A robot's iron must turn through a full 360°, but its lead must not wind up. A fixed stop alone would end the turn too early, so a loose piece between shaft and stop has to add the missing angle.

- It turns freely on a 16 mm sleeve round the shaft, in a gap 6 mm high.
- Two fixed pins, 3 mm thick and 5 mm high, stand on a radius of 18.5 mm, 30° either side of the front.
- The shaft carries a flag with a tab 6 mm wide, between radii of 21 and 23 mm, that reaches down to 1 mm above the gap's floor. The flag must pass over the pins' circle untouched.
- Angle from stop to stop: at least 360°, at most 380°.
- Stopping torque 1.2 N m.
- 400 a year.

A ring with one finger meets this. The flag pushes the finger round until it lies against a pin. In the other direction the flag makes almost a full turn before it meets the finger's other side and takes it to the second pin.

The finger is 4 mm wide and reaches to 24 mm, past both pins and flag. Between the pins it swings 19° each way. Finger and flag together block 27° of the turn, so the shaft has 360 - 27 + 38 = 371°, or about 5.5° beyond each end.

The ring is 27 mm across, which keeps it inside the pins, and its 16.2 mm hole runs on the sleeve. At 5 mm thick it has 1 mm of play in the gap. The flag's 55 N act 3.5 mm outside the pin and bend the finger with only 14 MPa. The outline is flat, so it is laser cut from stainless steel 304 and needs no coating that could rub off.

The part in build123d (millimetres):

```python
"""Stop dog."""

import math
from build123d import *

RIGHT = (1, 0, 0)
BACK = (0, 1, 0)
UP = (0, 0, 1)
R_CAP = (16, 8)
DOG_D, DOG_T, DOG_TAB = 27, 5, (4, 24)  # the flag takes the stop dog along, up to one of two pins: 370 degrees from stop to stop
CUT = Mode.SUBTRACT


def facing(point, way, across=None):
    """A place whose z points that way."""
    return Location(Plane(point, across or (BACK if abs(way[0]) > 0.9 else RIGHT), way) if across or not (way[0] and way[1]) else Plane(point, z_dir=way))


class Outline(BaseSketchObject):
    """A polygon through (x, y); a third number rounds that corner."""

    def __init__(self, points, mode=Mode.ADD):
        corners, edges = [], []
        for before, here, after in zip(points[-1:] + points[:-1], points, points[1:] + points[:1]):
            p = Vector(*here[:2])
            if len(here) < 3 or not here[2]:
                corners.append([p])
                continue
            a, b = (Vector(*before[:2]) - p).normalized(), (Vector(*after[:2]) - p).normalized()
            half = math.radians(a.get_angle(b)) / 2
            corners.append([p + a * (here[2] / math.tan(half)), p + (a + b).normalized() * (here[2] / math.sin(half) - here[2]), p + b * (here[2] / math.tan(half))])
        for corner, following in zip(corners, corners[1:] + corners[:1]):
            if len(corner) == 3:
                edges.append(Edge.make_three_point_arc(*corner))
            if (corner[-1] - following[0]).length > 1e-6:
                edges.append(Edge.make_line(corner[-1], following[0]))
        face = Face(Wire(edges))
        super().__init__(face if face.normal_at().Z > 0 else -face, 0, None, mode)


class Panel(Outline):
    """A rectangle between two x and two y, with round corners."""

    def __init__(self, xs, ys, r=0, mode=Mode.ADD):
        super().__init__([(xs[0], ys[0], r), (xs[1], ys[0], r), (xs[1], ys[1], r), (xs[0], ys[1], r)], mode)


def span(size, middle=0):
    return (middle - size / 2, middle + size / 2)


def pegs(points, way, d, length, mode=Mode.ADD):
    with Locations(*[facing(p, way) for p in points]):
        Cylinder(d / 2, length, align=(Align.CENTER, Align.CENTER, Align.MIN), mode=mode)


def holes(points, way, d, depth):
    pegs(points, way, d, depth, CUT)


with BuildPart() as dog:
    with BuildSketch():
        Circle(DOG_D / 2)
        Panel(span(DOG_TAB[0]), (-DOG_TAB[1], 0))
    extrude(amount=DOG_T)
    holes([(0, 0, 0)], UP, R_CAP[0] + 0.2, DOG_T)

result = dog.part
```
